- Job: turn the push of a feed screw into an equal sideways movement of a bracket, 5.8 mm each way.
- Datum: x along the screw, y across it, z = 0 at the screw's axis, all from the centre of the stage.
- The screw ends in a 3.5 mm hard steel ball. At mid travel the ball's centre is at x = −13.8, y = 0.
- The part is fixed in a pocket in the aluminium bracket. The pocket is open at the rear, at x = −18.7. Its front wall is at x = −4, its side walls are at y = −12 and y = 9, and its roof is at z = 3. Corner radius: 3.2 mm. The bracket's underside is at z = −4.1.
- An M2.5 screw comes through the side wall at x = −10, y = −12, z = 0, and can enter 3.65 mm.
- The bracket is pushed toward −y against a spring of up to 8 N.
- 500 a year, room air, light grease.

A 45° ramp gives one millimetre sideways for each millimetre of screw. Its contact force is 8·√2 = 11 N on a 3.5 mm ball, about 2,100 MPa at the centre, so the aluminium bracket cannot serve as the ramp. The insert is 440C, milled, hardened and ground.

The ramp crosses the screw's axis at x = −11.3, and at mid travel the ball touches it at x = −12.6, y = −1.2. It runs 13.2 mm in x and in y. At the two ends of travel the contact stays 0.5 and 1.8 mm inside the ramp's edges.

The back lies flat on the side wall at y = −12 and passes the push straight into the bracket. A 1.5 mm land blunts the ramp's crest. A 3.5 mm chamfer takes off the corner at the pocket's 3.2 mm radius, as the flats have to end at least 3.2 mm from the corner. With a 2.2 mm chamfer, the two edges would foul the radius by about 0.15 mm and keep the piece from seating on both walls. The piece is 6 mm thick, centred on the screw, so it meets the pocket's roof. One tapped M2.5 hole in the back holds it.

The part in CadQuery (millimetres):

```python
"""Wedge."""

import cadquery as cq
import math

M2_5 = 2.5
PITCH = {M2_5: 0.45}
STAGE = 38.1
HALF = STAGE / 2
STROKE = 5.8
RACE_T = 6
RUN_GAP = 0.35
BRACKET_REAR = RUN_GAP - HALF
FINE_REACH = 26.5
TIP_D = 3.5
BUSH_L = 9
BLOCK_H = 16
COLLAR_L = FINE_REACH - BLOCK_H - STROKE
Y_KNOB_X = -HALF - BUSH_L - COLLAR_L - STROKE  # the knob's face at mid travel; the ball's tip is FINE_REACH ahead of it
RAMP = FINE_REACH + Y_KNOB_X - TIP_D / 2 + TIP_D / math.sqrt(2)  # where the 45 degree ramp crosses the screw's axis
WEDGE_REAR, WEDGE_FRONT, WEDGE_SIDE, WEDGE_LAND, WEDGE_CORNER = BRACKET_REAR, -4, -12, 1.5, 3.5  # the corner clears the pocket's 3.2 mm radius
WEDGE_SCREW_X = -10
WEDGE_CORE_H, WEDGE_THREAD_H = 6, 4.6

crest = WEDGE_FRONT - WEDGE_LAND
wedge = (
    cq.Workplane("XY")
    .polyline([
        (WEDGE_REAR, WEDGE_SIDE),
        (WEDGE_FRONT - WEDGE_CORNER, WEDGE_SIDE),
        (WEDGE_FRONT, WEDGE_SIDE + WEDGE_CORNER),
        (WEDGE_FRONT, crest - RAMP),
        (crest, crest - RAMP),
        (WEDGE_REAR, WEDGE_REAR - RAMP),
    ])
    .close()
    .extrude(RACE_T / 2, both=True)
    .copyWorkplane(cq.Workplane("XZ", origin=(0, WEDGE_SIDE, 0)))
    .pushPoints([(WEDGE_SCREW_X, 0)])
    .cboreHole(M2_5 - PITCH[M2_5], M2_5, WEDGE_THREAD_H, WEDGE_CORE_H)
)

result = wedge
```
